A folding welding table needs a squaring edge along its 760 mm rear side, against which work is pushed by hand with up to 100 N and which must stay true to 1 degree. It lies on the flat outer face of the table's rim under two M6 wing screws with 12 mm washers, 550 mm apart and 13 mm below the work face; with the screws slack it slides up and down and must stop by itself at two heights, where its upper edge is 25 mm above the work face or 3 mm below it. The wings of the screws sweep a radius of 42 mm, starting 18.6 mm outside the face that the washers clamp; there are sparks, spatter and damp, and 20,000 edges are needed a year.

The push bends the edge outward between its screws, where the rim gives no support: 100 × 550/4 = 13.75 Nm. A flat strip 50 mm high and 1.9 mm thick has only 30 mm³ against that, so it would see about 460 MPa and stay bent. Folding a flange outward along the bottom raises this to about 190 mm³ and brings the stress down to 72 MPa, which mild DC01 sheet carries. Local bending at the screws is still to be tested.

The flange reaches 17.1 mm past the clamped face, so the wings pass it with 1.5 mm to spare. It lies 12 mm below the screws in the raised position, which keeps the washers off the bend.

Two upright slots, 34 x 8 mm, let the M6 studs travel 28 mm and stop them at both ends, so neither height has to be measured. At this volume, the holes and outline are stamped and the flange is folded; powder coat keeps off the damp.

The part in build123d (millimetres):

```python
"""Long fence. Origin on the face that lies against the rim, level with the wing screws in the raised position (13 mm below the work face); z up, the flange points to -y, away from the table."""

from build123d import *

GAUGE_14 = 1.9
CORNER_R = 3
TOP_L = 760
FENCE_T, FENCE_UP, FENCE_DOWN, FENCE_FLANGE = GAUGE_14, 38, 12, 19
FENCE_SLOT_W, FENCE_TRAVEL = 8, 28
LONG_FENCE_SCREWS = 550


def centred(pitch):
    return (-pitch / 2, pitch / 2)


def folded(t, *points, inside=None):
    """Section of a sheet along its middle line; the inside radii are one thickness unless given."""
    with BuildSketch() as section:
        with BuildLine():
            FilletPolyline(*points, radius=(inside or t) + t / 2)
        trace(line_width=t)
    return section.sketch


length = TOP_L
pitch = LONG_FENCE_SCREWS

t, low = FENCE_T, FENCE_T / 2 - FENCE_DOWN
with BuildPart() as bar:
    with BuildSketch(Plane.YZ):
        add(folded(t, (-t / 2, FENCE_UP), (-t / 2, low), (-FENCE_FLANGE, low)))
    extrude(amount=length / 2, both=True)
    fillet(bar.edges().filter_by(Axis.Y).group_by(Axis.Z)[-1] + bar.edges().filter_by(Axis.Z).group_by(Axis.Y)[0], CORNER_R)
    with BuildSketch(Plane.XZ):
        with Locations([(x, FENCE_TRAVEL / 2) for x in centred(pitch)]):
            SlotOverall(FENCE_TRAVEL + 6, FENCE_SLOT_W, rotation=90)  # its ends stop at the M6 stud
    extrude(amount=t, mode=Mode.SUBTRACT)

result = bar.part
```
